Measured from the footprint's centre at bench level, this blotter tub carries a bonded 200 x 200 x 0.9 mm electrode, underside 15.5 mm up, whose 9 mm tab hangs to a terminal at x −87, y −106.5, 8.5 mm up, reached from the front by an 11 mm lead socket; it stands on four 12 x 6 mm rubber feet, has a 1.5 mm ABS sheet cemented underneath, and catches 50 mL of buffer at 4 to 65 °C. A lid drops in, with a 288 x 241 mm skirt, 2.5 mm thick, and 90 mm side handles down to 40 mm, and two M6 screws at x ±125.5, tips 24 to 31 mm up, pull upward with 105 N each. The lid's front pin, at x 73.5 and 26 to 37 mm up, sits 9.3 mm above the skirt's lower edge, and an 8 to 11 mm socket on it must keep the lid from tilting free; 1,000 a year.

The tub has to be stiff, watertight and full of detail, which at 1,000 a year points to injection-moulded ABS.

The floor has 1.8 mm ribs at 28 mm pitch, and the sheet closes them into a box against the screws' pull. A 0.5 mm seat places the electrode, over a channel for its bond and a blind pit for its tab.

Columns 12.5 mm across at the top hold M6 inserts from 38 mm down to 25.3 mm, so a tip at 31 mm still has 7 mm of thread.

The pin leaves through a closed window whose sill, 3.5 mm above the floor, holds back the spill. Its top is at 44.5 mm. An 8 mm socket stops there with the skirt's edge at about 31.2 mm, and two keepers behind the skirt reach 32.6 mm, so the lid stays hooked.

Side notches, 95 mm wide at the foot, clear the handles. Window and terminal hole need slides; the socket's pocket opens downward.

The part in FreeCAD (millimetres):

```python
"""Base."""

import math
import FreeCAD as App
import Part
from FreeCAD import Vector

DRAFT, RIB_DRAFT, RECESS_DRAFT = 1, 0.5, 3
HALF_X, HALF_Y = 148.5, 125
SIDE_R, FRONT_R, CORNER_R = 315, 640, 18
BASE_Z, BASE_TOP, FLOOR_Z = 2, 49, 16
BASE_WALL, FLOOR_T, RIM_R, FLOOR_R = 2.6, 3, 1, 1.5
UNDER_Z = FLOOR_Z - FLOOR_T
NOTCH_W, NOTCH_Z, NOTCH_R = 96, 39.5, 3
WINDOW_W, WINDOW_H, WINDOW_R, SILL_Z = 15.5, 25, 2, 19.5
POCKET_W, POCKET_TOP = 15.5, 14.5
CLAMP_X, COLUMN_D, COLUMN_TOP = 125.5, 12.5, 39
COLUMN_BORE, FUNNEL_D, FUNNEL_H = 6.9, 10, 1  # room for the screw's tip, and its lead-in
SEAT_DEPTH = 0.5
BEAD_T, BEAD_LAP, BEAD_RIM, CHANNEL_WALL = 2.5, 6, 2.5, 2
RIB_T, RIB_PITCH, ROOT_R = 1.8, 28, 0.7  # floor, ribs and bottom plate make a closed box against the clamp
BOTTOM_Z, BOTTOM_T = 1, 1.5
RIB_Z = BOTTOM_Z + BOTTOM_T
BOTTOM_INSET, BOTTOM_PLAY = 2.5, 0.3  # the bottom plate lies in a rebate
FOOT_X, FOOT_Y = 4 * RIB_PITCH, 3 * RIB_PITCH  # on the outer rib crossings
FOOT_BOSS_D, FOOT_PILOT, FOOT_ROOM = 6.5, 2.3, 13
FOOT_PILOT_L = 8  # runs on past the screw's tip
SPRUE_D = 4.4  # stub of the sprue under the floor
LID_WALL = 2.5
LID_H = 32.5
LID_INSET = 4.4
SKIRT_DROP = 4.5
RIM_Z = LID_H - LID_WALL
KEEPER_XS, KEEPER_TOP, KEEPER_W, KEEPER_T = (-62, 90), 32.6, 16, 3.5
KEEPER_PLAY, KEEPER_LEAD, KEEPER_RAMP = 0.25, 0.6, 2
ANODE_T = 0.91
ANODE_X = 200
ANODE_Y = 200
PLATE_R, TAB_W = 2, 9
PLUS_X, PLUS_Y, PLUS_Z = -87, -106.5, 8.5
MINUS_X = 73.5
FLOAT = 0.5  # lets the warm mouldings grow past each terminal
TRAP_W = 7.6
TRAP_L = 4.6
PIT_W, PIT_WALL, PIT_Z = 11, 1.5, 3.6  # blind pit for the anode's tab
CLAMP_INSERT_D, CLAMP_INSERT_L, INSERT_ROOM = 8, 12.7, 1.5  # its hole, its length and the room under it
SLEEVE_D, SLEEVE_L = 6, 3
FOOT_H = 6
ANODE_Z = FLOOR_Z - SEAT_DEPTH
PLUS_BACK = PLUS_Y + ANODE_T
POCKET_Y = PLUS_Y - SLEEVE_L + FLOAT  # back of the positive pocket
PIT_Y = POCKET_Y + PIT_WALL
FEET = [(x, y) for x in (-FOOT_X, FOOT_X) for y in (-FOOT_Y, FOOT_Y)]


def lean(height, angle=DRAFT):
    return height * math.tan(math.radians(angle))


def edges_at(shape, z):
    """The edges whose centres lie at a level."""
    return [e for e in shape.Edges if abs(e.CenterOfMass.z - z) < 1e-3]


def outline(inset, z):
    """The bowed plan that base and lid share."""
    side, front = SIDE_R - HALF_X, FRONT_R - HALF_Y  # from the origin to the arcs' centres
    # centre of the corner's arc, which touches the front's and the side's arc
    r1, r2 = FRONT_R - CORNER_R, SIDE_R - CORNER_R
    d = math.hypot(side, front)
    along = (r1**2 - r2**2 + d**2) / (2 * d)
    across = math.sqrt(r1**2 - along**2)
    x = (across * front - along * side) / d
    y = (along * front + across * side) / d - front
    a = math.degrees(math.atan2(y, x + side))
    b = math.degrees(math.atan2(y + front, x))
    arcs = [
        (-side, 0, SIDE_R, -a, a),
        (x, y, CORNER_R, a, b),
        (0, -front, FRONT_R, b, 180 - b),
        (-x, y, CORNER_R, 180 - b, 180 - a),
        (side, 0, SIDE_R, 180 - a, 180 + a),
        (-x, -y, CORNER_R, 180 + a, 180 + b),
        (0, front, FRONT_R, 180 + b, 360 - b),
        (x, -y, CORNER_R, 360 - b, 360 - a),
    ]
    return Part.Wire([
        Part.makeCircle(r - inset, Vector(cx, cy, z), Vector(0, 0, 1), start, end)
        for cx, cy, r, start, end in arcs
    ])


def drafted(inset, z, amount, angle=DRAFT):
    """The outline extruded from a level, either way, with its sides leaning in."""
    far = inset + lean(abs(amount), angle)
    return Part.makeLoft([outline(inset, z), outline(far, z + amount)], True, True)


def block(x0, x1, y0, y1, z, amount, angle=RIB_DRAFT):
    """A box extruded from a level, either way, with its sides leaning in."""
    inset = lean(abs(amount), angle)
    low, high = (0, inset) if amount > 0 else (inset, 0)
    z0, z1 = sorted((z, z + amount))
    wedge = Part.makeWedge(
        x0 + low, z0, -y1 + low, -y1 + high, x0 + high,
        x1 - low, z1, -y0 - low, -y0 - high, x1 - high,
    )
    return wedge.rotated(Vector(0, 0, 0), Vector(1, 0, 0), 90)


def rounded(width, length, radius, z=0):
    """A rectangle with round corners, centred on the z axis."""
    x, y = width / 2 - radius, length / 2 - radius
    arcs = [
        Part.makeCircle(radius, Vector(cx, cy, z), Vector(0, 0, 1), 90 * i, 90 * i + 90)
        for i, (cx, cy) in enumerate([(x, y), (-x, y), (-x, -y), (x, -y)])
    ]
    edges = []
    for i, arc in enumerate(arcs):
        edges += [Part.makeLine(arcs[i - 1].Vertexes[-1].Point, arc.Vertexes[0].Point), arc]
    return Part.Wire(edges)


def plate(width, length, radius, z, height):
    return Part.Face(rounded(width, length, radius, z)).extrude(Vector(0, 0, height))


def tub_room():
    """The inside of the base, above its floor."""
    room = drafted(BASE_WALL, BASE_TOP, FLOOR_Z - BASE_TOP)
    return room.makeFillet(FLOOR_R, edges_at(room, FLOOR_Z))


def window(reach=1):
    """The opening for the negative pin, from just inside the wall to reach in front of the base."""
    inside = HALF_Y - 4 * BASE_WALL
    depth = HALF_Y - inside + reach
    grow = lean(depth)
    room = Part.makeLoft([
        rounded(WINDOW_W, WINDOW_H, WINDOW_R),
        rounded(WINDOW_W + 2 * grow, WINDOW_H + 2 * grow, WINDOW_R + grow, depth),
    ], True, True)
    room.Placement = App.Placement(
        Vector(MINUS_X, -inside, SILL_Z + WINDOW_H / 2), App.Rotation(Vector(1, 0, 0), 90)
    )
    return room


def pin_hole():
    """The hole from the pit to the pocket, in which the positive pin's sleeve floats"""
    return Part.makeCylinder(
        (SLEEVE_D + FLOAT) / 2, PIT_WALL + 2 * FLOAT,
        Vector(PLUS_X, PIT_Y + FLOAT, PLUS_Z), Vector(0, -1, 0),
    )


def channel(z, height, wall=0):
    """The channel under the anode's edge and round its tab, or with wall its outside"""
    rim, lap = BEAD_RIM + wall, BEAD_LAP + wall
    ring = plate(ANODE_X + 2 * rim, ANODE_Y + 2 * rim, PLATE_R + rim, z, height)
    ring = ring.cut(plate(ANODE_X - 2 * lap, ANODE_Y - 2 * lap, PLATE_R, z, height))
    tab = Part.makeBox(
        TAB_W + 2 * rim, TAB_W, height, Vector(PLUS_X - TAB_W / 2 - rim, PIT_Y - wall / 2, z)
    )
    return ring.fuse(tab).removeSplitter()


def seal_room():
    """The channel, and the blind pit that takes the anode's tab and traps its nut"""
    floor = ANODE_Z - BEAD_T
    pit = block(PLUS_X - PIT_W / 2, PLUS_X + PIT_W / 2, PIT_Y, PLUS_BACK + FLOAT, floor, PIT_Z - floor)
    half = TRAP_W / 2 + lean(TRAP_W, RIB_DRAFT)
    trap = block(
        PLUS_X - half, PLUS_X + half, PLUS_BACK, PLUS_BACK + TRAP_L, floor, PLUS_Z - TRAP_W / 2 - floor
    )
    return channel(floor, FLOOR_Z - floor).fuse([pit, trap]).removeSplitter()


def underside_room():
    """The room under the floor, between ribs, foot bosses and the walls of channel, pocket and pit"""
    depth, rib_h = UNDER_Z - BASE_Z, UNDER_Z - RIB_Z
    ribs = []
    for i in range(-4, 5):
        x = i * RIB_PITCH
        ribs.append(block(x - RIB_T / 2, x + RIB_T / 2, -HALF_Y, HALF_Y, UNDER_Z, -rib_h))
    for i in range(-3, 4):
        y = i * RIB_PITCH
        ribs.append(block(-HALF_X, HALF_X, y - RIB_T / 2, y + RIB_T / 2, UNDER_Z, -rib_h))
    bosses = [Part.makeCone(SPRUE_D / 2 - lean(depth), SPRUE_D / 2, depth, Vector(0, 0, BASE_Z))]
    for x, y in FEET:
        bosses.append(
            Part.makeCone(FOOT_BOSS_D / 2 - lean(rib_h), FOOT_BOSS_D / 2, rib_h, Vector(x, y, RIB_Z))
        )
    room = drafted(lean(BASE_TOP - UNDER_Z) + BASE_WALL, BASE_Z, depth)
    room = room.cut(ribs + bosses)
    room = room.makeFillet(ROOT_R, edges_at(room, UNDER_Z))

    pocket_half, pit_half = POCKET_W / 2 + RIB_T, PIT_W / 2 + RIB_T
    walls = [
        block(PLUS_X - pocket_half, PLUS_X + pocket_half, PIT_Y - POCKET_W, PIT_Y, UNDER_Z, -rib_h),
        # starts inside the pocket's wall
        block(
            PLUS_X - pit_half, PLUS_X + pit_half, PIT_Y - RIB_T, PLUS_BACK + TRAP_L + RIB_T, UNDER_Z, -rib_h
        ),
    ]
    thinner = lean(rib_h, RIB_DRAFT)
    outer, inner = FOOT_ROOM / 2 + RIB_T, FOOT_ROOM / 2 - RIB_T / 4
    for x, y in FEET:
        foot = Vector(x, y, RIB_Z)
        ring = Part.makeCone(outer - thinner, outer, rib_h, foot)
        walls.append(ring.cut(Part.makeCone(inner + thinner, inner, rib_h, foot)))
    room = room.cut(walls)
    return room.cut(channel(ANODE_Z - BEAD_T - CHANNEL_WALL, CHANNEL_WALL, CHANNEL_WALL))


def bottom_room():
    """The rebate of the bottom plate and of its tongue under the positive pocket."""
    plan = Part.Face(outline(BOTTOM_INSET - BOTTOM_PLAY, BOTTOM_Z))
    width = POCKET_W + RIB_T + 2 * BOTTOM_PLAY
    tongue = Part.makeBox(
        width, POCKET_W, BOTTOM_T, Vector(PLUS_X - width / 2, PLUS_Y - POCKET_W, BOTTOM_Z)
    )
    sprue = Part.makeCylinder(SPRUE_D / 2 - BOTTOM_PLAY / 3, BOTTOM_T, Vector(0, 0, BOTTOM_Z))
    return plan.extrude(Vector(0, 0, BOTTOM_T)).fuse(tongue).removeSplitter().cut(sprue)


def keeper(x):
    """A head behind the lid's skirt, tied to the front wall by a stem. The skirt rides on its top as the lid goes in"""
    inset = LID_INSET + LID_WALL - lean(RIM_Z + SKIRT_DROP, RIB_DRAFT) + KEEPER_PLAY
    height = KEEPER_TOP - FLOOR_Z
    head = block(x - KEEPER_W / 2, x + KEEPER_W / 2, -HALF_Y, 0, FLOOR_Z, height)
    head = head.common(drafted(inset, FLOOR_Z, height, RIB_DRAFT))
    head = head.cut(drafted(inset + KEEPER_T, FLOOR_Z, height, -RIB_DRAFT))
    arcs = [e for e in edges_at(head, KEEPER_TOP) if not isinstance(e.Curve, Part.Line)]
    head = head.makeChamfer(KEEPER_RAMP, [max(arcs, key=lambda e: e.CenterOfMass.y)])
    lines = [e for e in edges_at(head, KEEPER_TOP) if isinstance(e.Curve, Part.Line)]
    head = head.makeChamfer(KEEPER_LEAD, lines)

    stem = block(x - RIB_T / 2, x + RIB_T / 2, -HALF_Y, 0, FLOOR_Z - 1, height + 1)
    stem = stem.common(drafted(BASE_WALL / 2, FLOOR_Z - 1, height + 1, RIB_DRAFT))
    stem = stem.cut(drafted(inset + 1, FLOOR_Z - 1, height + 1, -RIB_DRAFT))
    return head.fuse(stem).removeSplitter()


base = drafted(0, BASE_TOP, BASE_Z - BASE_TOP)
base = base.cut(tub_room())
base = base.makeFillet(RIM_R, edges_at(base, BASE_TOP))

# notches for the lid's handles
top_half = NOTCH_W / 2
low_half = top_half - lean(BASE_TOP - NOTCH_Z + 1, RECESS_DRAFT)
end = -HALF_X - 1
notch = Part.Face(Part.makePolygon([
    Vector(end, -low_half, NOTCH_Z),
    Vector(end, low_half, NOTCH_Z),
    Vector(end, top_half, BASE_TOP + 1),
    Vector(end, -top_half, BASE_TOP + 1),
    Vector(end, -low_half, NOTCH_Z),
])).extrude(Vector(-2 * end, 0, 0))
notch = notch.makeFillet(NOTCH_R, [e for e in edges_at(notch, NOTCH_Z) if e.Length > NOTCH_W])
base = base.cut(notch)
base = base.cut(window())
base = base.cut(underside_room())

# for the positive pin and the shrouded 4 mm socket of its lead
pocket = block(
    PLUS_X - POCKET_W / 2, PLUS_X + POCKET_W / 2, POCKET_Y - POCKET_W, POCKET_Y,
    POCKET_TOP, BASE_Z - POCKET_TOP, -RIB_DRAFT,
)
base = base.cut(pocket)
base = base.cut(bottom_room())
for x, y in FEET:
    base = base.cut(Part.makeCone(FOOT_ROOM / 2 + lean(FOOT_H), FOOT_ROOM / 2, FOOT_H, Vector(x, y, 0)))
    base = base.cut(Part.makeCylinder(FOOT_PILOT / 2, FOOT_PILOT_L, Vector(x, y, FOOT_H)))

# seat of the anode
base = base.cut(plate(ANODE_X, ANODE_Y, PLATE_R, ANODE_Z, SEAT_DEPTH))
base = base.cut(seal_room())
base = base.cut(pin_hole())
base = base.fuse([keeper(x) for x in KEEPER_XS])

# columns for the thumb screws, with seats for M6 heat-set inserts
height = COLUMN_TOP - FLOOR_Z
columns = [
    Part.makeCone(COLUMN_D / 2 + lean(height), COLUMN_D / 2, height, Vector(x, 0, FLOOR_Z))
    for x in (-CLAMP_X, CLAMP_X)
]
base = base.fuse(columns).removeSplitter()
roots = [
    e for e in edges_at(base, FLOOR_Z)
    if abs(abs(e.CenterOfMass.x) - CLAMP_X) < 0.01 and abs(e.CenterOfMass.y) < 0.01
]
base = base.makeFillet(ROOT_R, roots)
insert_h = FUNNEL_H + CLAMP_INSERT_L + INSERT_ROOM
for x in (-CLAMP_X, CLAMP_X):
    base = base.cut(
        Part.makeCone(COLUMN_BORE / 2 - lean(height), COLUMN_BORE / 2, height, Vector(x, 0, FLOOR_Z))
    )
    base = base.cut(Part.makeCylinder(CLAMP_INSERT_D / 2, insert_h, Vector(x, 0, COLUMN_TOP - insert_h)))
    base = base.cut(
        Part.makeCone(CLAMP_INSERT_D / 2, FUNNEL_D / 2, FUNNEL_H, Vector(x, 0, COLUMN_TOP - FUNNEL_H))
    )

result = base
Part.show(result)
```
